A powered knee has to stop 20 degrees sooner in extension than its built-in dogs allow. We need a piece that sits beside each dog and meets the housing's tooth first. There are two dogs a knee and two knees a machine: 120 pieces a year.

Heights count from the arm's flange, on which the piece rests. It lies in a ring-shaped track between radii 38 and 47. The tooth spans heights 0.5 to 5.5, and a bearing ring closes the track at 6. The flanks of dog and tooth are radial. Each has a 1.6 mm fillet at its root, the dog at the track's inner wall and the tooth at the outer one. The flange has a clearance hole for an M3 screw at radius 42.5, 10 degrees from the dog's flank, and the screw comes from below.

In a hard stop the joint sees 600 N m, shared by the two dogs. The track is greasy and closed.

The block is a 20 degree piece of a ring, so it fills exactly the angle to be taken away. One radial flank lies on the dog and the other meets the tooth. The blow passes through as compression. The flanks' slant also drives the block outward, which friction and the M3 screw must hold; that is to be tested.

Radii of 38.5 and 46.5 leave 0.5 mm to each wall of the track. At 5 mm thick it stays 1 mm below the bearing and overlaps the tooth by 4.5 mm. Each block takes 300 / 0.0425 = 7.1 kN. Between its 1.6 mm corner radii the flank is 4.8 mm wide, which gives 7,100 / (4.8 × 4.5) = 330 MPa. That calls for 7075-T6.

The shape is flat, so it is milled from 5 mm plate and tapped M3 right through. A laser would leave a softened edge with fine cracks in 7075, just where the blow lands. A patient who needs less travel can have a longer arc. Its hole must stay 10 degrees from the end at the dog. The program puts it in the middle, where that of a 30 degree block would miss the flange's hole by 3.7 mm, so it has to be moved first.

CAD program (build123d, mm):

```python
"""Stop block. Longer blocks narrow the range further for a patient who needs it, but their hole must then be moved off the middle, to stay 10 degrees from the dog."""

import math
from build123d import *

HIP_RANGE = (-25, 105)
KNEE_RANGE = (-5, 105)
DRUM_R = 60
LAND_D, TRACK_D = 76, 94  # diameters of the track's inner and outer wall
STOP_PLAY = 0.5
STOP_CORNER = 1.6
BLOCK_ANGLE, BLOCK_T, BLOCK_R = KNEE_RANGE[0] - HIP_RANGE[0], 5, (LAND_D + TRACK_D) / 4  # at a knee, a block beside each dog ends the extension sooner
UP = (Align.CENTER, Align.CENTER, Align.MIN)
Z = Vector(0, 0, 1)


def unit(angle):
    return Vector(math.cos(math.radians(angle)), math.sin(math.radians(angle)))


def holes(points, way, d, deep):
    with Locations(*[Plane(p, z_dir=way) for p in points]):
        Cylinder(d / 2, deep, align=UP, mode=Mode.SUBTRACT)


def wedge(middle, angle, mode=Mode.ADD):
    """A slice about the origin with its outer corners at radius DRUM_R, outside the block."""
    Polygon((0, 0), *[tuple(unit(middle + way * angle / 2) * DRUM_R)[:2] for way in (-1, 1)], align=None, mode=mode)


def stop_corners(sketch):
    """Both ends of each flank."""
    return sketch.edges().filter_by(GeomType.LINE).vertices()


with BuildPart() as block:
    with BuildSketch() as outline:
        Circle(TRACK_D / 2 - STOP_PLAY)
        Circle(LAND_D / 2 + STOP_PLAY, mode=Mode.SUBTRACT)
        wedge(0, BLOCK_ANGLE, Mode.INTERSECT)
        fillet(stop_corners(outline), STOP_CORNER)
    extrude(amount=BLOCK_T)
    holes([(BLOCK_R, 0, 0)], Z, 3, BLOCK_T)

result = block.part
```
